Across the back of a machine's base runs a service strip, where mains, air and line signals enter. Heights are from the floor, sideways places from the middle, seen from behind. The side panels' folded edges begin 633 mm out and carry M4 nuts at ±648 mm, 620 and 675 mm high. A panel ends below at 595 mm, the upper cabinet begins at 700 mm, and frame tubes lie 85 mm behind. The strip takes a main switch, a cable gland and an air inlet, each with a 22 mm thread; two signal sockets with 26.5 mm bodies and four M3 screws on a 28.6 mm square; and an M4 earth stud. A tape guide covers −115 to 555 mm and hangs on M4 screws at −80, 220 and 520 mm, 668 mm high. The cord may be tugged with 100 N. Annual number: 300.

The strip is long and low and held only at its ends, so a tug on the cord decides its section. It is 1.9 mm DC01, laser-cut with all its holes, bent and powder-coated. The holes for the earth stud and the pressed-in nuts, and the steel round them, are masked from the coat, so that these parts grip and the earth lead has contact.

Flanges 18 mm deep along top and bottom make a channel of about 5,100 mm⁴. With 100 N at the gland it gives about 1.2 mm there and 2 mm near the middle; a flat strip would have a ninetieth of that stiffness. The flanges end at ±631 mm, 2 mm short of the side panels' edges, while the face runs on to ±665 mm and is screwed to them. From 597 to 698 mm high, it leaves 2 mm to each neighbour.

All connections share one line at 648 mm, left of the tape guide: earth at −570, switch −500, gland −440, sockets −390 and −340, air −295. Holes for pressed-in nuts take the tape guide and sockets, so nobody has to hold a nut behind the strip for these.

The model, in build123d:

```python
"""Rear fascia, the service strip. Origin on the floor under the middle of the base.

Drawn as seen from behind the machine: x runs to the right, and AFT points into the cabinet.
"""

from itertools import pairwise
from build123d import *

UP = (0, 0, 1)
RIGHT = (1, 0, 0)
AFT = (0, 1, 0)
ORIGIN = (0, 0, 0)
CUT = Mode.SUBTRACT


def grid(xs, ys, zs):
    """Every point of a pattern; each coordinate is one number or several."""
    xs, ys, zs = ([v] if isinstance(v, (int, float)) else v for v in (xs, ys, zs))
    return [(x, y, z) for x in xs for y in ys for z in zs]


def about(half, middle=0):
    return middle - half, middle + half


def row(count, pitch, middle=0):
    return [middle + pitch * (k - (count - 1) / 2) for k in range(count)]


SHEET = 1.9
CLEAR = {3: 3.4, 4: 4.5, 5: 5.5, 6: 6.6, 8: 9, 10: 11}
CLINCH = {3: (4.2, 6.3, 1.5), 4: (5.4, 7.9, 2)}  # self-clinching nuts: hole, body, height
PANEL_HOLE = 22.3  # IEC 60947-5-1 cut-out for 22 mm controls
BAY = (-515, 415)
X0 = sum(BAY) / 2  # middle of the working bay above the base, seen from the front
BASE_HALF = 665
BASE_DEPTH = 598
FASCIA_Z = (597, 698)
RETURN = 32
RETURN_X = 648
FASCIA_SCREW_Z = (620, 675)
SLOTS_X = X0 + 10
COMB_SCREWS = grid(row(3, 300, SLOTS_X), -BASE_DEPTH, 668)
REAR_WASTE = Pos(260, 0)  # COMB_SCREWS are those of a like tape guide on the machine's front; here they stand so far to the right
MAIN_SWITCH, MAINS_GLAND, AIR_INLET = grid((-500, -440, -295), -BASE_DEPTH, 648)
LINE_SOCKETS, LINE_SOCKET_HOLE, LINE_SOCKET_SCREWS = grid((-390, -340), -BASE_DEPTH, 648), 27, grid(about(14.3), 0, about(14.3))  # IPC-SMEMA-9851: CPC shell 17
FASCIA_EARTH = (-570, -BASE_DEPTH, 648)


def block(x, y, z, mode=Mode.ADD):
    with Locations((min(x), min(y), min(z))):
        Box(*(abs(b - a) for a, b in (x, y, z)), align=Align.MIN, mode=mode)


def facing(way, points):
    return [Location(Plane(tuple(p), z_dir=way)) for p in points]


def rods(d, way, points, length, mode=Mode.ADD):
    with Locations(*facing(way, points)):
        Cylinder(d / 2, length, align=(Align.CENTER, Align.CENTER, Align.MIN), mode=mode)


def outline(corners):
    """A sketch through corners (u, v) or (u, v, radius)."""
    if sum(a[0] * b[1] - b[0] * a[1] for a, b in pairwise([*corners, corners[0]])) < 0:
        corners = corners[::-1]
    with BuildSketch(mode=Mode.PRIVATE) as sketch:
        Polygon(*[c[:2] for c in corners], align=None)
        for u, v, *radius in corners:
            if any(radius):
                fillet(sketch.vertices().sort_by_distance((u, v, 0))[0], radius[0])
    return sketch.sketch


def prism(axis, corners, span, mode=Mode.ADD, at=(ORIGIN,), draft=0):
    """Extrudes an outline from span[0] to span[1]. Along x it is drawn in y, z; along y in x, z; along z in x, y."""
    plane, way = {"x": (Plane.YZ, Vector(RIGHT)), "y": (Plane.XZ, Vector(AFT)), "z": (Plane.XY, Vector(UP))}[axis]
    face = (Pos(way * span[0]) * plane.location * outline(corners)).face()
    amount = (span[1] - span[0]) * plane.z_dir.dot(way)
    solid = extrude(face if amount > 0 else -face, abs(amount), taper=draft, mode=Mode.PRIVATE)
    with Locations(*at):
        add(solid, mode=mode)


def faces_of_strip(points, t, radii=None):
    """Both faces of bent sheet whose metal lies to the left of the points; the inside radii are one thickness unless given."""
    ways = [(Vector(b) - Vector(a)).normalized() for a, b in pairwise(points)]
    near, far = [], []
    for point, before, after, r in zip(points, [ways[0], *ways], [*ways, ways[-1]], [0, *(radii or [t] * (len(points) - 2)), 0]):
        mitre = Vector(UP).cross(before + after) * (t / (1 + before.dot(after)))
        outer, inner = (r + t, r) if r else (0, 0)
        turns_left = before.cross(after).Z > 0
        near.append((*point, outer if turns_left else inner))
        far.append((point[0] + mitre.X, point[1] + mitre.Y, inner if turns_left else outer))
    return near, far


def strip(points, t, radii=None):
    near, far = faces_of_strip(points, t, radii)
    return near + far[::-1]


def nut_holes(m, way, points):
    """For self-clinching nuts, which are pressed in from the far side."""
    rods(CLINCH[m][0], way, moved(Pos(Vector(way) * -0.5), points), SHEET + 1, CUT)


def moved(place, points):
    return [tuple((place * Pos(*p)).position) for p in points]


def base_panel(heights, screw_heights, foot=18):
    """A panel across the base, flanged above and below between the returns of the sides."""
    low, high = heights
    y = -BASE_DEPTH
    prism("x", strip([(y + 18, high), (y, high), (y, low), (y + foot, low)], SHEET), about(BASE_HALF - RETURN - 2))
    block(about(BASE_HALF), (y, y + SHEET), (low + 2 * SHEET, high - 2 * SHEET))
    rods(CLEAR[4], AFT, grid(about(RETURN_X), y, screw_heights), SHEET, CUT)


def line_socket_screws():
    return [p for at in LINE_SOCKETS for p in moved(Pos(at), LINE_SOCKET_SCREWS)]


def rear_fascia_nuts():
    return [(4, AFT, moved(REAR_WASTE, COMB_SCREWS)), (3, AFT, line_socket_screws())]


with BuildPart() as fascia:
    base_panel(FASCIA_Z, FASCIA_SCREW_Z)
    rods(PANEL_HOLE, AFT, [MAIN_SWITCH, MAINS_GLAND, AIR_INLET], SHEET, CUT)
    rods(LINE_SOCKET_HOLE, AFT, LINE_SOCKETS, SHEET, CUT)
    rods(4, AFT, [FASCIA_EARTH], SHEET, CUT)
    for nuts in rear_fascia_nuts():
        nut_holes(*nuts)

result = fascia.part
```
